A walking toy's foot must slide forward and grip when pushed back. The piece that does this hangs in the hollow of each foot, 400,000 a year.

- Hangs on a 1.4 mm pin, level and roughly across the foot's sweep, 3.0 mm above the floor. The free length is 3.5 mm between a bracket and the pin's 2.4 mm head, over which the piece has to pass.
- Two stops above the pin: their lower edges are 1.0 mm over the axis and reach 2.6 mm to each side. The piece may turn 30° each way.
- Dragged forward, it must trail and leave the load to the foot's sole.
- Pushed back, it must grip a dry, hard table and lift the foot by 0.3 to 0.5 mm.
- It falls back to the floor by its own weight.
- Load 0.24 N walking, about 5 N if the toy is pressed.

Grip, and a hole that stretches over the pin's head, both point to rubber: natural rubber, pressed in a two-plate mould.

The tread is an arc of 3 mm radius, centred 1 mm aft of the pin. Pushed back, the piece rolls so that this centre drops by 1 × sin 30° = 0.5 mm. Less 0.125 mm of slack in the hole, the foot rises nearly 0.4 mm. It starts to roll once friction passes 1/3, the 1 mm offset over the 3 mm height. Dragged forward, the centre rises and the sole takes over.

The hole is 1.65 mm and the body 3 mm thick, loose enough to fall freely. A blunt tail reaches 4 mm aft, and its weight keeps the tread on the floor. A horn reaches 3 mm forward. Their common top edge lies 0.43 mm below the axis and meets a stop at 30° either way.

The part in CadQuery (millimetres):

```python
"""Claw. The pin runs along z through the origin; y is up in the toy, with the floor at y = -3. Its tail lies toward +x, which is aft."""

from math import cos, radians, sin
import cadquery as cq

CLAW_Z, CLAW_OFFSET, CLAW_ROCK = 3.0, 1.0, 30  # the pin's height, which is the tread's radius; the tread's centre aft of the pin; degrees each way
CLAW_T = 3.0
CLAW_HUB_R = 1.8
CLAW_BORE_PLAY = 0.25  # the moulded hole hangs loose on its pin
CLAW_HORN, CLAW_TAIL, CLAW_TIP = 3.0, 4.0, 0.8  # both meet the lug's ears, and the tail's weight keeps the tread on the floor
CLAW_TAIL_H = 1.0  # the tail is short and blunt, and swings inside the leg's arch
PIN_D = 1.4
LUG_T = 0.4
LUG_W = 3.4
LUG_EAR_Z = 4.0
BEND_R = 0.5


def oval(a, b, angle):
    return cq.Vector(a * cos(radians(angle)), b * sin(radians(angle)))


EAR_REACH = LUG_W / 2 + BEND_R + LUG_T
CLAW_SHOULDER = (LUG_EAR_Z - CLAW_Z) * cos(radians(CLAW_ROCK)) - EAR_REACH * sin(radians(CLAW_ROCK))  # it meets an ear at each end of the rock

tread = [(cq.Vector(CLAW_OFFSET, 0) + oval(CLAW_Z, CLAW_Z, a - 90)).toTuple()[:2] for a in (-CLAW_ROCK, 0, CLAW_ROCK + 5)]
claw = (
    cq.Workplane("XY")
    .moveTo(*tread[0])
    .threePointArc(tread[1], tread[2])
    .lineTo(CLAW_TAIL, CLAW_SHOULDER - CLAW_TAIL_H)
    .lineTo(CLAW_TAIL, CLAW_SHOULDER)
    .lineTo(-CLAW_HORN, CLAW_SHOULDER)
    .lineTo(-CLAW_HORN, CLAW_SHOULDER - CLAW_TIP)
    .lineTo(-CLAW_HUB_R, CLAW_SHOULDER - 1.5 * CLAW_TIP)
    .close()
    .extrude(CLAW_T / 2, both=True)
)
hub = cq.Workplane("XY").circle(CLAW_HUB_R).extrude(CLAW_T / 2, both=True)
bore = cq.Workplane("XY").circle((PIN_D + CLAW_BORE_PLAY) / 2).extrude(CLAW_T, both=True)

result = claw.union(hub).cut(bore)
```
